Background: behind the battery box of a driverless truck lies a machinery bay. This part is the bay's upright right-hand side wall. Datum: load axle (x rearward), middle plane (y), floor (z), in mm.

Requirements:
- Join the battery box's side, whose outer face is y = 465 and whose rear edge is x = 1150. The lid on that box has its top at z = 860.
- Meet a sloping plate that climbs inward from y = 455, z = 310 to y = 405, z = 340.
- A dash passes inside with its edge at y = 398. Its top is at z = 860 as far as x = 1192, then falls at 14°. Hide that edge near the bend.
- Hold a rear cover by M6 screws at x = 1293, z = 554 and 636.
- Stay within y = 465 and ahead of x = 1320.
- Loads are knocks and the cover's weight. Indoors, painted.
- 200 a year.

The wall has to step in 60 mm from the box to the sloping plate. A single 70° bend does that within about 25 mm of length, so the piece is one 5 mm S235 blank, laser-cut and bent once with a 6 mm inside radius. It is welded along the box and the sloping plate.

Behind the bend the outer face lies at y = 405 and the inner at 400, which leaves the dash 2 mm. The wall ends at x = 1305, 12 mm behind the cover's screws. At 5 mm it holds M6 threads directly.

The lower edge climbs from about z = 310 to 340 across the facet and follows the sloping plate. The upper edge starts level with the lid at 860 and rises to 878 at the bend. At x = 1225 it stands about 21 mm above the dash and hides its edge. From there it slopes down to the tail, with large radii because hands reach over it.

CAD program (build123d, mm):

```python
"""Right cheek."""

from functools import cache
from math import cos, hypot, radians, sin, tan
from build123d import *

EDGE_BREAK = 0.25  # chamfer on the wall's cut edges
BODY_HALF = 465
BULKHEAD_X, BULKHEAD_T = 1130, 20
BAY_X = BULKHEAD_X + BULKHEAD_T
BOX_TOP = 856
SKIRT_LOW, SKIRT_TOP = 310, 340
CHEEK_Y, CHEEK_T, CHEEK_R, CHEEK_ANGLE, CHEEK_END, CHEEK_TOP = 405, 5, 6, 70, 1305, 878
COVER_HOLES = [(1293, 554), (1293, 636)]
COVER_T = 4
COVER_TOP = BOX_TOP + COVER_T
Z = Vector(0, 0, 1)
CUT = Mode.SUBTRACT


def polar(r, angle, origin=(0, 0)):
    return origin[0] + r * cos(radians(angle)), origin[1] + r * sin(radians(angle))


def span(x0, x1, y0, y1, r=0, mode=Mode.ADD):
    """A rectangle between two corners, in the open sketch."""
    with Locations(((x0 + x1) / 2, (y0 + y1) / 2)):
        size = abs(x1 - x0), abs(y1 - y0)
        RectangleRounded(*size, r, mode=mode) if r else Rectangle(*size, mode=mode)


def outline(*corners, mode=Mode.ADD):
    """A polygon in the open sketch; a corner (x, y, r) is rounded."""
    face = Face(Wire.make_polygon([c[:2] for c in corners]))
    for x, y, r in (c for c in corners if len(c) == 3):
        face = face.fillet_2d(r, [face.vertices().sort_by_distance((x, y, 0))[0]])
    add(face, mode=mode)


def discs(d, *spots, mode=CUT):
    with Locations(*spots):
        Circle(d / 2, mode=mode)


def break_edges(size, *axes):
    """Chamfers the square outer edges of the open part, all but those of round holes; with axes, only those on its outermost faces along them. With size 0 it stays as cut."""
    part, normals = solids()[0], {}
    for face in part.faces():
        for edge in (e for e in face.edges() if not e.is_closed):
            normals.setdefault(edge, []).append(face.normal_at(edge @ 0.5))
    if axes:
        normals = {e: normals[e] for axis in axes for end in (0, -1) for e in part.edges().group_by(axis)[end] if e in normals}
    if size:
        chamfer([e for e, n in normals.items() if n[0].dot(n[-1]) < 0.5 and not part.is_inside(e @ 0.5 + (n[0] - n[-1]) * size)], size)


def folded(plane, t, r, *middle):
    """The section of a sheet bent along its middle line, with inside radius r."""
    with BuildSketch(plane) as section:
        with BuildLine():
            FilletPolyline(*middle, radius=r + t / 2)
        trace(line_width=t)
    return section.sketch


@cache
def make_right_cheek(edge=EDGE_BREAK):
    start = polar(CHEEK_T / 2, 270 - CHEEK_ANGLE, (BAY_X + CHEEK_T * sin(radians(CHEEK_ANGLE)), BODY_HALF))
    middle = CHEEK_Y - CHEEK_T / 2
    knee = start[0] + (start[1] - middle) / tan(radians(CHEEK_ANGLE))
    facet = hypot(knee - start[0], start[1] - middle) - (CHEEK_R + CHEEK_T / 2) * tan(radians(CHEEK_ANGLE / 2)) - 1
    with BuildPart() as cheek:
        extrude(folded(Plane.XY.offset(SKIRT_LOW), CHEEK_T, CHEEK_R, start, (knee, middle), (CHEEK_END, middle)), CHEEK_TOP - SKIRT_LOW, Z)
        with BuildSketch(Plane((*start, 0), Vector(polar(1, -CHEEK_ANGLE)), Vector(polar(1, -CHEEK_ANGLE - 90)))):
            outline((0, SKIRT_LOW), (200, SKIRT_LOW), (200, SKIRT_TOP), (facet, SKIRT_TOP), (8, SKIRT_LOW + 1), (0, SKIRT_LOW + 1))
            outline((0, COVER_TOP), (facet, CHEEK_TOP), (0, CHEEK_TOP))
        extrude(amount=200, both=True, mode=CUT)
        with BuildSketch(Plane.XZ.offset(-CHEEK_Y)):
            span(knee + 15, CHEEK_END, CHEEK_TOP - 120, CHEEK_TOP)
            outline((knee, CHEEK_TOP), (knee + 50, CHEEK_TOP, 100), (CHEEK_END, CHEEK_TOP - 56, 70), (CHEEK_END, 700), (knee, 700), mode=CUT)
            discs(6, *COVER_HOLES, mode=Mode.ADD)
        extrude(amount=CHEEK_T, mode=CUT)
        break_edges(edge)
    return cheek.part


result = make_right_cheek()
```
